The front cowl of a spraying drone covers the sensor plate and carries a dome lidar of 0.52 kg on top. From the plate's front face, the centre line and the level of two M3 threads in the plate, 63 mm to either side: a radar 67 mm wide reaches from 86 mm below to 42 mm above, standing 53 mm forward at its foot and 70 mm at its top, and needs a free view. The lidar's 100 mm collar sits 94 mm up, centred 2 mm behind the plate's face. Its M4 screws lie 19 mm to either side, 22 mm ahead and 26 mm behind, and its cable comes down 24 mm behind. Lamps below reach up to 88 mm under the threads, and covers beside it begin 99 mm from the centre line. Sun, spray and washing apply. We build 1,500 a year.

ASA keeps its colour in the sun and moulds well as a thin shell, so I make the cowl in one piece with a 2.5 mm wall. Flat facets stiffen it without ribs. It is about 193 mm wide, which clears the side covers by 2 mm, and ends 78 mm below the threads, above the lamps.

The radar gets an opening instead of a plastic window, so nothing stands in its beam. It is at least 68 mm wide and runs out through the lower edge, so the cowl slides on from the front over the radar. A brow above it stands about 8.5 mm forward.

The two fixing screws sit at the bottom of deep wells in the cheeks, whose 2.5 mm floors rest on the plate. The wells run along the mould's pull to within 0.9°: the roof is parallel to them and has no draft of its own, so the pull must rise by that much toward the front. This gives the roof 0.9° and leaves the wells 0.9° of their 1.8°. The roof is flat for the collar, and the lidar's weight comes almost directly over the plate. The roof's four 4.5 mm holes and the 18 mm cable hole lie across the pull, so they are drilled.

CAD program (CadQuery, mm):

```python
"""Nose. Forward is -y and up is +z; the plate's front face lies at y = -451.08, and the two threads at z = 628."""

from math import hypot, radians, tan
import cadquery as cq

SIDES = (1, -1)
SHEET = 3.04
WALL = 2.5  # moulded covers
ROOT_R = WALL / 2  # inside corners of mouldings
CLEAR = {3: 3.4, 4: 4.5, 5: 5.5, 6: 6.6}
CROSS_DEEP = 28
FRONT_Y = -322
BULKHEAD_Y = FRONT_Y - CROSS_DEEP
BULKHEAD_FACE = BULKHEAD_Y - SHEET
POST_LENGTH = 95
SENSOR_Y = BULKHEAD_FACE - POST_LENGTH
SENSOR_FACE = SENSOR_Y - SHEET
NOSE_BACK, NOSE_ROOF, NOSE_CHIN = -397, 722, 550
NOSE_SCREWS = [(s * 63, 628) for s in SIDES]
LIDAR_Y = -449
LIDAR_SCREWS = [(x, y) for x in (-19, 19) for y in (-24, 24)]


def slope(angle):
    return tan(radians(angle))


def outline(points, corner=0):
    sketch = cq.Sketch().polygon([*points, points[0]])
    return sketch.vertices().fillet(corner).reset() if corner else sketch


def both_sides(half):
    """The outline of which these points are the right half."""
    return [*half, *((-u, v) for u, v in reversed(half))]


def strip(a, b, width):
    """Corners of a rib from a to b."""
    k = width / 2 / hypot(b[0] - a[0], b[1] - a[1])
    du, dv = (a[1] - b[1]) * k, (b[0] - a[0]) * k
    return [(a[0] - du, a[1] - dv), (b[0] - du, b[1] - dv), (b[0] + du, b[1] + dv), (a[0] + du, a[1] + dv)]


def facing_front(y, x=0, z=0):
    """Workplane in x and z, whose normal points to -y."""
    return cq.Workplane("XZ", origin=(x, y, z))


def drafted(points, y, height, draft, corner=0):
    """A counterclockwise polygon raised forward from y, its sides leaning in by the draft."""
    shift, far = height * slope(draft), []
    corners = [cq.Vector(*p) for p in points]
    for k, p in enumerate(corners):
        a = (p - corners[k - 1]).normalized()
        b = (corners[(k + 1) % len(corners)] - p).normalized()
        q = p + cq.Vector(0, 0, 1).cross(a + b) * (shift / (1 + a.dot(b)))
        far.append((q.x, q.y))
    near_end = outline(points, corner)
    far_end = outline(far, corner and corner - shift).moved(cq.Location(cq.Vector(0, 0, height)))
    return facing_front(y).placeSketch(near_end, far_end).loft(ruled=True)


def box_points(u0, u1, v0, v1):
    return [(u0, v0), (u1, v0), (u1, v1), (u0, v1)]


def sharp_edges(part, longer=0.01):
    """The edges over that length at which two faces meet at an angle, each with the faces' normals."""
    shape, found = part.val(), []
    for edge in shape.Edges():
        if edge.Length() > longer:
            faces = edge.ancestors(shape, "Face").Faces()
            middle = edge.positionAt(0.5)
            a, b = faces[0].normalAt(middle), faces[-1].normalAt(middle)
            if a.getAngle(b) > radians(20):
                found.append((edge, a, b))
    return found


def inside_corners(part):
    """Those of the sharp edges that lie in a hollow."""
    shape = part.val()
    # a small step along one normal and against the other enters the material only at a hollow edge
    return [edge for edge, a, b in sharp_edges(part) if shape.isInside(edge.positionAt(0.5) + (a - b) * 0.01)]


def faceted(facets, inside, inset, edge):
    """The convex body round a point, bounded by facets of three corners each."""
    body = cq.Workplane(origin=inside).box(1500, 1500, 1500)
    for corners in facets:
        a, b, c = (cq.Vector(*p) for p in corners)
        normal = (b - a).cross(c - a).normalized()
        if normal.dot(a - cq.Vector(*inside)) < 0:
            normal = normal * -1
        plane = cq.Plane(origin=a - normal * inset, normal=normal)
        body = body.cut(cq.Workplane(plane).rect(4000, 4000).extrude(4000))
    return body.edges().fillet(edge - inset)


def paired(*facets):
    return [*facets, *([(-x, y, z) for x, y, z in f] for f in facets)]


def across(a, b):
    """A facet that runs along x, through two (y, z)."""
    return [(0, *a), (1, *a), (0, *b)]


def nose_facets(proud):
    """The nose's hull; the brow is the same hull with face and cheeks set forward."""
    face_top, face_low, corner = (44, -521 - proud, 680), (44, -503 - proud, NOSE_CHIN), (94, -455, 647)
    flank = (97, NOSE_BACK, 647)
    return [
        across(face_top[1:], face_low[1:]), across((-501, NOSE_ROOF), (-530, 695)), across((0, NOSE_ROOF), (1, NOSE_ROOF)),
        across((0, NOSE_CHIN - 15), (1, NOSE_CHIN - 15)), across((NOSE_BACK + 15, 0), (NOSE_BACK + 15, 1)),
        *paired([face_top, face_low, (94, -462 - proud, 647)], [(67, -478, NOSE_CHIN), corner, flank], [corner, flank, (51, -490, NOSE_ROOF)]),
    ]


def nose_hull(proud, inset):
    return faceted(nose_facets(proud), (0, -450, 640), inset, 6)


def under_brow(inset):
    return drafted(both_sides([(110, 500), (110, 604 + 1.7 * inset), (47 + inset / 2, 686 + inset)]), -440, 110, -2.5)


BROW_PROUD, BROW_STEP = 8, 0.6


def nose_skin():
    skin = (
        cq.Workplane(origin=(-100, -540, NOSE_CHIN - 5))
        .box(200, 160, 740 - (NOSE_CHIN - 5), centered=False)
        .cut(under_brow(0))
        .union(nose_hull(0, BROW_STEP))
    )
    roots = [e for e in inside_corners(skin) if e.Center().z > NOSE_CHIN]
    return skin.newObject(roots).fillet(ROOT_R).intersect(nose_hull(BROW_PROUD, 0))


def nose_moulding():
    """Faceted cowl with a brow, the radar's opening, and a well in each cheek that hides a screw; the plate closes the slot in the well's floor."""
    creases = drafted(box_points(-39, 39, 530, 677), -460, 70, -1)
    for s in SIDES:
        creases = creases.union(drafted(strip((s * 66, 603), (s * 78, 622), 3), -460, 70, -1))
    creases = creases.cut(nose_hull(0, 1.4))

    room = nose_hull(BROW_PROUD, WALL).cut(under_brow(WALL))
    room = room.newObject([edge for edge, _, _ in sharp_edges(room)]).fillet(ROOT_R)
    room = room.union(nose_hull(0, WALL + BROW_STEP))
    for x, z in NOSE_SCREWS:
        room = room.cut(drafted(box_points(x - 6.4, x + 6.4, z - 8, z + 28), SENSOR_FACE, 70, -1.8, 6))

    nose = (
        nose_skin()
        .cut(room)
        .cut(creases)
        .intersect(cq.Workplane(origin=(-120, -560, NOSE_CHIN)).box(240, NOSE_BACK + 560, 740 - NOSE_CHIN, centered=False))
        .cut(drafted(box_points(-34, 34, 530, 671), -490, 50, -2))
    )
    for x, z in NOSE_SCREWS:
        nose = nose.cut(drafted(box_points(x - 4.2, x + 4.2, z - 5.8, z + 25.8), SENSOR_FACE - WALL, 75, -1.8, 3.8))
        well = [
            e for e in inside_corners(nose)
            if all(abs(v.X - x) < 9 and abs(v.Z - z - 10) < 21 for v in e.Vertices())
        ]
        nose = nose.newObject(well).fillet(ROOT_R)  # the well's floor and root
        nose = nose.cut(facing_front(SENSOR_FACE, x, z).circle(CLEAR[3] / 2).extrude(WALL))
        nose = nose.cut(facing_front(SENSOR_FACE, x, z + 15.5).rect(4, 15).extrude(WALL).edges("|Y").fillet(1.5))
    return nose


holes = (
    cq.Workplane("XY", origin=(0, LIDAR_Y, NOSE_ROOF))
    .pushPoints(LIDAR_SCREWS)
    .circle(CLEAR[4] / 2)
    .moveTo(0, 22)
    .circle(18 / 2)
    .extrude(-5)
)

result = nose_moulding().cut(holes)
```
